Design the sliding gear that locks a string coupler either to the frame or to a driven idler. We need 30 a year.

- Datum: the idler's front face, z = 0, forward positive, in mm. Positions are for the forward end of a 1.2 stroke.
- Idler: eight dogs, 1.1 high, on a ring from 7.2 to 8.4 across; one flank upright, facing anticlockwise as seen from the front, the back at 45°, the tip a flat 0.1 wide.
- Coupler: module 0.4, 24 teeth, centres 9.6 apart, teeth from z = 0.3 to 6.0; always in mesh, ratio 1:1, up to 150 N. A 10 mm thrust washer follows on its axis from z = 6.0.
- Frame: one 60° pointed tooth, its tip at z = 6.5, reaching in to 3 from the axis. The frame's face is at z = 7.7.
- Carrier: two 3 × 7 × 2 ball bearings from z = 2.1 to 6.1, with a 3.8 shoulder in front.
- It must catch on either side at any angle, and on both at half stroke.

The gear works at both ends. At the rear, eight dogs match the idler's and clear their tips by 0.2 mm when forward. At the front, twenty 60° notches, 1.1 mm deep, meet the frame's tooth. They are 1.27 mm wide on a pitch of 1.32 mm at the rim, so the crests between them are practically points and the tooth slides in from any angle. At half stroke both sides are 0.4 mm deep.

By their shape alone, the dogs don't catch at every angle. Their tips and the idler's are flats of 0.1 mm, which butt over 0.2 mm of each 3.06 mm of pitch, or about one shift in 15. Sharp tips on this gear would only halve that, since the idler's flats are given. So the designer of the drive's control is asked for one move: when the shift stalls 0.2 mm from the forward end, the clutch keeps pushing and the drive turns the idler clockwise, as seen from the front, until the dogs drop in. That takes up to 10° (3° for the flats, 5° for the gear's play on the frame's tooth, and some to spare). Turned that way, the upright flanks pass each other and the dogs go straight in. With this move they catch at every angle; without it, those shifts stall.

The teeth run from z = 2.4 to 5.8 and end 0.2 mm before the coupler's thrust washer, which they would otherwise hit. Only an 8.4 mm hub goes on past it, with 0.4 mm to spare. Over the whole stroke the teeth stay within the coupler's.

Both bearings sit in one ground seat against a lip with a 6 mm bore, which the carrier's shoulder passes. The piece is turned, milled and hobbed from 16MnCr5 and case-hardened, since 150 N on such small teeth is too much for soft steel.

The model, in build123d:

```python
"""Dog gear, at the forward end of its stroke. The idler's front face, the brief's z = 0, lies at z = 6.8 here; forward is +z."""

import functools
import math
from build123d import *

R683 = (3, 7, 2)
GRIPPING = 0.008
GEAR_SEAT_D = R683[1] - GRIPPING
LEAD_IN = 0.3
FRONT_Z = 14.5
MODULE = 0.4
DOG_TEETH = 24
BACKLASH = 0.04
GEAR_LIP_D = 6
DOG_D = 8.4
DOG_BORE = 7.2
DOGS = 8
DOG_HIGH = 1.1
DOG_LAND = 0.1
DOG_BEARING_Z = 8.9
DOG_GEAR_Z = 9.2
DOG_GEAR_W = 3.4
NOTCHES = 20
NOTCH_ANGLE = 60
NOTCH_DEPTH = 1.1
LOCK_END = 14.3


def polar(radius, angle, at=(0, 0)):
    return at[0] + radius * math.cos(math.radians(angle)), at[1] + radius * math.sin(math.radians(angle))


def slope(angle):
    return math.tan(math.radians(angle))


SUBTRACT = dict(mode=Mode.SUBTRACT)


def corners(*points):
    """A polygon whose corners (x, y, r) are rounded by r."""
    with BuildSketch() as sketch:
        Polygon(*[p[:2] for p in points], align=None)
        for p in points:
            if len(p) > 2 and p[2]:
                fillet(sketch.vertices().sort_by_distance((p[0], p[1], 0))[0], p[2])
    return sketch.sketch


def circles(d, *points):
    with BuildSketch() as sketch:
        with Locations(*points):
            Circle(d / 2)
    return sketch.sketch


def at_z(z):
    return Plane.XY.offset(z)


def at_x(x):
    return Plane.YZ.offset(x)


def turned(*profile):
    """A body of revolution about Z from points (diameter, z)."""
    with BuildPart() as body:
        with BuildSketch(Plane.XZ):
            Polygon(*[(d / 2, z) for d, z in profile], align=None)
        revolve(axis=Axis.Z)
    return body.part


def seat(d, depth, lead_in=LEAD_IN):
    """A seat down from z = 0, with its lead-in."""
    return turned((0, 0), (d + 2 * lead_in, 0), (d, -lead_in), (d, -depth), (0, -depth))


def teeth(module, count, lift=0):
    """An involute gear's outline, with a tooth on +X; lift is how far the hob stands off."""
    pitch_r = module * count / 2
    base_r, tip_r, root_r = pitch_r * math.cos(math.radians(20)), pitch_r + module, pitch_r - 1.25 * module + lift
    involute = lambda r: math.degrees(math.tan(a := math.acos(min(base_r / r, 1))) - a)
    half = lambda r: math.degrees((math.pi * module - BACKLASH + 4 * lift * slope(20)) / 4 / pitch_r) + involute(pitch_r) - involute(r)
    with BuildSketch() as sketch:
        with BuildLine():
            for k in range(count):
                a = 360 * k / count
                for side in (-1, 1):
                    ThreePointArc(*[polar(r, a + side * half(r)) for r in (root_r, pitch_r + lift / 2, tip_r)])
                Line(polar(tip_r, a - half(tip_r)), polar(tip_r, a + half(tip_r)))
                Line(polar(root_r, a + half(root_r)), polar(root_r, a + 360 / count - half(root_r)))
        make_face()
    return sketch.sketch


def wedge(high):
    """The section of the frame's tooth and of the notches that it catches in; its point lies on the origin."""
    half = high * slope(NOTCH_ANGLE / 2)
    return corners((0, 0), (half, high), (-half, high))


@functools.cache
def pointed_dogs():
    """They stand on z = 0. The wound strings always press the upright flanks together; the sloping backs lead them in. Where the flat tips butt, the drive turns the idler."""
    with BuildPart() as dog:
        extrude(Plane.YZ * corners((0, 0), (0, DOG_HIGH), (-DOG_LAND, DOG_HIGH), (-DOG_LAND - DOG_HIGH, 0)), DOG_D, dir=(1, 0, 0))
        add(ring(DOG_BORE, DOG_D, 0, DOG_HIGH), mode=Mode.INTERSECT)
    return [Rot(0, 0, 360 * k / DOGS) * dog.part for k in range(DOGS)]


DOG_GEAR_LIP, SEAT_EDGE = DOG_BEARING_Z + 2 * R683[2], (DOG_BORE - GEAR_SEAT_D) / 2


def ring(inside, outside, z0, z1):
    return turned((inside, z0), (outside, z0), (outside, z1), (inside, z1))


with BuildPart() as gear:
    extrude(at_z(DOG_GEAR_Z) * teeth(MODULE, DOG_TEETH), DOG_GEAR_W)
    extrude(at_z(DOG_GEAR_Z) * circles(DOG_D, (0, 0)), LOCK_END - DOG_GEAR_Z)
    with Locations(Pos(0, 0, DOG_GEAR_Z) * Rot(180, 0, 0)):
        add(seat(GEAR_SEAT_D, DOG_GEAR_LIP - DOG_GEAR_Z, SEAT_EDGE), **SUBTRACT)
        add(pointed_dogs())
    extrude(circles(GEAR_LIP_D, (0, 0)), FRONT_Z, **SUBTRACT)
    for k in range(NOTCHES):
        extrude(Rot(0, 0, 360 * k / NOTCHES) * Pos(0, 0, LOCK_END - NOTCH_DEPTH) * (at_x(GEAR_LIP_D / 2 - 0.5) * wedge(NOTCH_DEPTH)), DOG_D / 2, **SUBTRACT)

result = gear.part
```
